In a cycloidal reducer, lobed discs roll against a ring of free rollers. Design the pin on which one such roller turns.
- The housing holds the pin in two reamed 11 mm seats, each 8 mm long and 28 mm apart.
- The roller has an 11 mm bore, is 27.6 mm long and must spin freely.
- Covers at both ends leave 44.8 mm of axial room.
- A disc presses on the roller with up to 1.4 kN, centred about 6 mm from one seat.
- The pin is pushed in by hand from one end.
- It runs in grease at about 110 °C.
- Twelve per reducer, 24,000 a year.

One plain diameter serves both the seats and the roller, so the pin can be cut from bar and centreless ground in quantity. At 10.97 mm it has 0.03 mm of play in each: it slides in by hand and the roller turns.

The roller rubs on it under load, which calls for a hard surface, hence 100Cr6, hardened. Strength isn't the limit. Taken as a beam between the middles of its seats, the pin bends at 1.4 kN x 9.6 x 26.4 / 36 = 10 N m, or under 80 MPa.

A length of 44 mm fills both seats and leaves 0.8 mm in all between the covers, which keep it in place without a clip. Bevels of 0.5 mm lead it into roller and seats.

CAD program (build123d, mm):

```python
"""Ring pin."""

import math
from build123d import *

PIN_PLAY = 0.03
RING_W = 36
REGISTER_H = 4
RING_PIN_HOLE = 11
RING_PIN_L = RING_W + 2 * REGISTER_H


def bevel(size):
    return "bevel", size


def corner_points(points, k):
    """Corner k of a closed outline: its point, both ends of its bevel, or start, middle and end of its radius."""
    before, here, after = (Vector(*points[i % len(points)][:2]) for i in (k - 1, k, k + 1))
    if len(points[k]) == 2:
        return [here]
    kind, size = points[k][2]
    back, ahead = (before - here).normalized(), (after - here).normalized()
    if kind == "bevel":
        return [here + back * size, here + ahead * size]
    half = math.radians(back.get_angle(ahead)) / 2
    leg = size / math.tan(half)
    return [here + back * leg, here + (back + ahead).normalized() * (size / math.sin(half) - size), here + ahead * leg]


def outline(points, plane=Plane.XY):
    """A sketch through (x, y) corners, each sharp, bevelled or rounded."""
    ends = [corner_points(points, k) for k in range(len(points))]
    with BuildSketch(plane) as sketch:
        with BuildLine():
            for corner, following in zip(ends, ends[1:] + ends[:1]):
                if len(corner) == 2:
                    Line(*corner)
                if len(corner) == 3:
                    ThreePointArc(*corner)
                if (corner[-1] - following[0]).length > 1e-6:
                    Line(corner[-1], following[0])
        make_face()
    return sketch.sketch


def half_section(profile):
    """The sketch of a turned piece, from (diameter, z) corners."""
    return outline([(d / 2, z, *corner) for d, z, *corner in profile], Plane.XZ)


def pin(diameter, length, edge=0.5):
    return [(0, 0), (diameter, 0, bevel(edge)), (diameter, length, bevel(edge)), (0, length)]


RING_PIN = pin(RING_PIN_HOLE - PIN_PLAY, RING_PIN_L)
profile = RING_PIN

with BuildPart() as part:
    revolve(half_section(profile), Axis.Z)

result = part.part
```
